A display behind a dark panel has 47 white LEDs on a circuit board. Each must light only its own window. Design the piece that stands between board and panel; we need 30,000 a year.

Use the housing's centre as datum in plan, and the board's top as z 0. The films with the windows start at z 6.5. Two seven-segment digits are centred on (±27, 9), 8 x 17.6 mm between segment middles. Four more are at x ±5 and ±13, y -6, and measure 5 x 11.6 mm. Two colon dots are at (0, -3.5) and (0, -8.5). Single lamps are at (-16, 24), (-17, 8) and (-30, -8). The frame round it leaves an opening of 71 x 45 mm, centred on (0, 6).

The board is 1.6 mm thick and has two 2.4 mm holes, at (-30, 24) and (28, -10), to locate and hold the piece. It must not work loose in a parcel.

Light has to be kept apart and sent upward, so the piece is white ABS with a separate well over each LED. With 47 wells in one part, injection moulding is the obvious way.

It stands 6.2 mm high, 0.3 mm short of the film, so it cannot lift the panel. The top is a plate of 70 x 44 x 1.5 mm, which clears the frame by 0.5 mm all round. Below it, solid blocks reach down to the board round each digit, with 1.2 mm of wall outside the segments.

Segment wells are 1.5 mm wide at the board and widen upward by 0.6 degrees so that they draw from the mould. The large digits would be thick inside their loops, so these are cored out.

Two 2 mm studs pass through the board's holes. Their ends are heat-staked into 3.4 mm heads underneath, which cannot pull back through 2.4 mm holes and cannot shake loose.

The program draws the piece as moulded, with plain studs: ready-made heads would not draw, nor enter the holes, which are 1 mm too small for them. Each stud goes on for 2.6 mm below the board and tapers from 2 to 1.6 mm, which holds the 6.6 mm³ of a head. To see the piece as staked, draw it with reflector(*STAKE_HEAD).

The part in build123d (millimetres):

```python
"""Reflector, drawn as moulded, with its studs still plain."""

from build123d import *

UNIT_H = 48
PANEL_T = 1
FILM_T = 0.25
DECK_TOP = UNIT_H - PANEL_T - 2 * FILM_T
BOARD_T = 1.6
BOARD_TOP = 40
SMALL_DIGIT, BIG_DIGIT, SEGMENT_W = (5, 11.6), (8, 17.6), 1.5  # between the segments' middles
DIGITS = [(-27, 9, BIG_DIGIT), *[(x, -6, SMALL_DIGIT) for x in (-13, -5, 5, 13)], (27, 9, BIG_DIGIT)]
COLON, LAMPS = [(0, -3.5), (0, -8.5)], [(-16, 24), (-17, 8), (-30, -8)]  # lamps: mode, stroke, battery
DISPLAY, DISPLAY_Y, REFLECTOR_T, PEGS, PEG_D = (70, 44), 6, 1.5, [(-30, 24), (28, -10)], 2.4
REFLECTOR_H, STUD_D, STAKE_HEAD = DECK_TOP - BOARD_TOP - 0.3, 2, (3.4, 0.9)
STUD_END = (STUD_D, 2.6)  # a plain stud below the board, with the plastic for one head
HIGH = (Align.CENTER, Align.CENTER, Align.MAX)


def segments(x, y, size):
    """Segments a to g of a digit: x, y, turn and length."""
    w, h = size
    flat, upright = w - SEGMENT_W - 0.3, h / 2 - SEGMENT_W - 0.5
    return [(x, y + h / 2, 0, flat), (x + w / 2, y + h / 4, 90, upright), (x + w / 2, y - h / 4, 90, upright), (x, y - h / 2, 0, flat),
            (x - w / 2, y - h / 4, 90, upright), (x - w / 2, y + h / 4, 90, upright), (x, y, 0, flat)]


SEGMENTS = [segment for digit in DIGITS for segment in segments(*digit)]


def light_wells():
    with BuildPart() as part:
        with BuildSketch():
            for x, y, turn, long in SEGMENTS:
                with Locations((x, y)):
                    SlotOverall(long, SEGMENT_W, rotation=turn)
            with Locations(*COLON):
                SlotOverall(2.8, SEGMENT_W - 0.1, rotation=90)
            with Locations(*LAMPS):
                Circle(1.8)
            for x, y, (w, h) in (DIGITS[0], DIGITS[-1]):  # the large digits' eyes are cored out
                with Locations((x, y - h / 4), (x, y + h / 4)):
                    RectangleRounded(w - SEGMENT_W - 2.4, h / 2 - SEGMENT_W - 2.4, 0.6)
        extrude(amount=REFLECTOR_H, taper=-0.6)
    return part.part


def reflector(head_d, head_h):
    """Stands on the control board, with a light well for each LED; its pegs end under the board in STUD_END as moulded, in STAKE_HEAD once staked."""
    high = REFLECTOR_H
    with BuildPart() as part:
        with BuildSketch(Plane((0, DISPLAY_Y, high))):
            RectangleRounded(*DISPLAY, 2.5)
        extrude(amount=-REFLECTOR_T)
        with BuildSketch(Plane.XY.offset(high - REFLECTOR_T)):
            for x, y, (w, h) in DIGITS:
                with Locations((x, y)):
                    Rectangle(w + SEGMENT_W + 2.4, h + SEGMENT_W + 2.4)
            with Locations((0, DIGITS[1][1])):
                Rectangle(SMALL_DIGIT[0], SMALL_DIGIT[1] + SEGMENT_W + 2.4)
            with Locations(*LAMPS):
                Circle(2.9)
            with Locations(*PEGS):
                Circle(PEG_D / 2 + 0.5)
        extrude(amount=REFLECTOR_T - high, taper=0.6)
        add(light_wells(), mode=Mode.SUBTRACT)
        with Locations(*PEGS):
            Cylinder(STUD_D / 2, BOARD_T, align=HIGH)
        with Locations(*[(x, y, -BOARD_T) for x, y in PEGS]):
            Cone(0.4 * head_d, head_d / 2, head_h, align=HIGH)
    return part.part


result = reflector(*STUD_END)
```
